A robot cell is fenced with slotted aluminium profiles. This pane fills one large field, so that people can watch the robot but not reach it.

- Field: profile axes 1,875 mm apart across and 1,882 mm apart in height.
- Each profile has a slot 6.2 mm wide facing the field. Its floor lies 7.5 mm from the profile's axis, its mouth 20 mm.
- The frame is closed round the pane during assembly, so the pane need not be sprung in.
- It must be see-through but cut glare, and must not shatter when a trolley or a tool strikes it.
- Hall temperature 19 to 25 °C.
- Two people must be able to lift it.
- Needed: 180 a year.

Clear, tough and thin enough for a 6.2 mm slot points to 6 mm polycarbonate, tinted dark grey. Glass would shatter, and acrylic cracks more easily.

The pane measures 1,857.4 × 1,864.4 mm. That leaves 1.3 mm to each slot floor and puts 11.2 mm of every edge inside a slot. When the pane stands on the floor of the lower slot, 9.9 mm of its top edge is still inside the upper one. Polycarbonate grows about 0.08 mm per degree more than the aluminium frame over this width, or 0.5 mm over the six degrees by which the hall varies.

Errors in cutting the pane and the frame can together reach 1 mm over this length. With the heat they take 1.5 of the 2.6 mm of total play. A play of 0.3 mm a side would leave only 0.1 mm for these errors, and the pane could keep the frame from closing, or bow when warm. Sheet sold as 6 mm can also be up to 6.3 mm thick, too much for the slot, so it is ordered at 6.1 mm at most, and each sheet is measured before it is cut.

It is cut flat on a router with 2 mm corner radii and needs no holes, because the slots hold it all round. A laser would char and melt polycarbonate this thick, and a raised edge would jam in the slot.

It weighs 1.86 × 1.86 × 6 × 1.2 = 25 kg, a lift for two.

The weak point is the span: 6 mm bends easily over 1.86 m. Whether someone leaning on it can draw an edge out of its slot has to be tested.

The part in FreeCAD (millimetres):

```python
"""Wide pane."""

import FreeCAD as App
import Part
from FreeCAD import Vector

FENCE_PANEL = 1895
FENCE_TOP = 2080
FENCE_BAR = 40
FENCE_RAIL_Z = (178, FENCE_TOP - FENCE_BAR / 2)
PROFILE_CORE = 7.5
PANE_THICK = 6  # the sheet may measure 6.1 at most, for a slot of 6.2
PANE_PLAY = 1.3  # to each slot floor, for heat and for errors in cutting
FENCE_POST_X = (FENCE_BAR / 2, FENCE_PANEL - FENCE_BAR / 2)
LONG_FENCE_X = (FENCE_POST_X[0], FENCE_PANEL, FENCE_PANEL + FENCE_POST_X[1])


def plate(w, h, t, r=2):
    """A flat blank on z = 0."""
    blank = Part.makeBox(w, h, t, Vector(-w / 2, -h / 2, 0))
    corners = [e for e in blank.Edges if e.BoundBox.ZLength > t / 2]
    return blank.makeFillet(r, corners)


def fence_pane(xs, zs):
    """Between the axes of four profiles, about its middle."""
    w, h = (b - a - 2 * (PROFILE_CORE + PANE_PLAY) for a, b in (xs, zs))
    return plate(w, h, PANE_THICK)


result = fence_pane(LONG_FENCE_X[:2], FENCE_RAIL_Z)
Part.show(result)
```
